This piece passes the push of a gripper's piston rod to two pairs of toggle links, which shut the jaws. The links swing on two 3 mm pins, 4 mm to each side of the rod's axis. The pins are fixed in the links and turn in this piece. The links of a pair leave 9.44 mm between them, and lean from 33° to 62° off the rod's axis during the stroke. The rod seats 12 mm behind the line of the pins, with an M5 end 7 mm long. The rod pushes with up to 95 N, which falls to 86 N as the jaws shut, and each pair of links carries up to 91 N, a million times over. One goes into each gripper, 300 a year.

Pins that turn under load in small holes ask for steel, so the crosshead is milled from C45. At 9 mm thick it leaves 0.22 mm to the links on each side. The pressure under a pin is 91/(3 × 9) = 3.4 N/mm².

The pin holes are reamed to 3.03 mm for a running fit, with 2.5 mm of metal around them. From there the outline tapers to a neck 10 mm wide, which leaves 2.5 mm on each side of the M5 thread.

The thread is 8.5 mm deep, so the rod's 7 mm end seats on its shoulder. Its drilled hole runs 10 mm deep, and its point ends between the pin holes with about 1.2 mm of wall to each. Outline and pin holes are cut in one set-up, which keeps the pins square to the faces.

The part in CadQuery (millimetres):

```python
"""Crosshead."""

import math
import cadquery as cq

TAP_DRILL = {3: 2.5, 4: 3.3, 5: 4.2, 6: 5}
POINT = 0.3  # height of a 118 degree drill point, in diameters
RUN_FIT = 0.03  # reamed hole over a bought pin
PIN_LEAD = 0.3
JAW_PIN_D = 3
JAW_T = 9
CROSS_X, CROSS_R, CROSS_BACK, CROSS_NECK, CROSS_TAP = 4, 4, 12, 10, 8.5
PUSH_THREAD = 5
PUSH_DRILL = 10  # depth of the holes for the rod's ends in crosshead and piston

# where the flank from the neck's corner touches the round end
dx = CROSS_NECK / 2 - CROSS_X
out = math.atan2(CROSS_BACK, dx) - math.acos(CROSS_R / math.hypot(dx, CROSS_BACK))
flank_x = CROSS_X + CROSS_R * math.cos(out)
flank_y = CROSS_R * math.sin(out)

head = (
    cq.Workplane("XY")
    .moveTo(-CROSS_X, -CROSS_R)
    .lineTo(CROSS_X, -CROSS_R)
    .tangentArcPoint((flank_x, flank_y), relative=False)
    .lineTo(CROSS_NECK / 2, CROSS_BACK)
    .lineTo(-CROSS_NECK / 2, CROSS_BACK)
    .lineTo(-flank_x, flank_y)
    .tangentArcPoint((-CROSS_X, -CROSS_R), relative=False)
    .close()
    .extrude(JAW_T / 2, both=True)
)

# Reamed holes with a lead-in.
pin_hole_d = JAW_PIN_D + RUN_FIT
head = (
    head.copyWorkplane(cq.Workplane("XY", origin=(0, 0, JAW_T / 2)))
    .pushPoints([(-CROSS_X, 0), (CROSS_X, 0)])
    .cskHole(pin_hole_d, pin_hole_d + 2 * PIN_LEAD, 90)
)

# Blind thread, with its run-out and the drill's point.
drill_d = TAP_DRILL[PUSH_THREAD]
push_hole = (
    cq.Workplane("XY")
    .polyline([
        (0, CROSS_BACK),
        (PUSH_THREAD / 2, CROSS_BACK),
        (PUSH_THREAD / 2, CROSS_BACK - CROSS_TAP),
        (drill_d / 2, CROSS_BACK - CROSS_TAP),
        (drill_d / 2, CROSS_BACK - PUSH_DRILL),
        (0, CROSS_BACK - PUSH_DRILL - POINT * drill_d),
    ])
    .close()
    .revolve(360, (0, 0, 0), (0, 1, 0))
)

result = head.cut(push_hole)
```
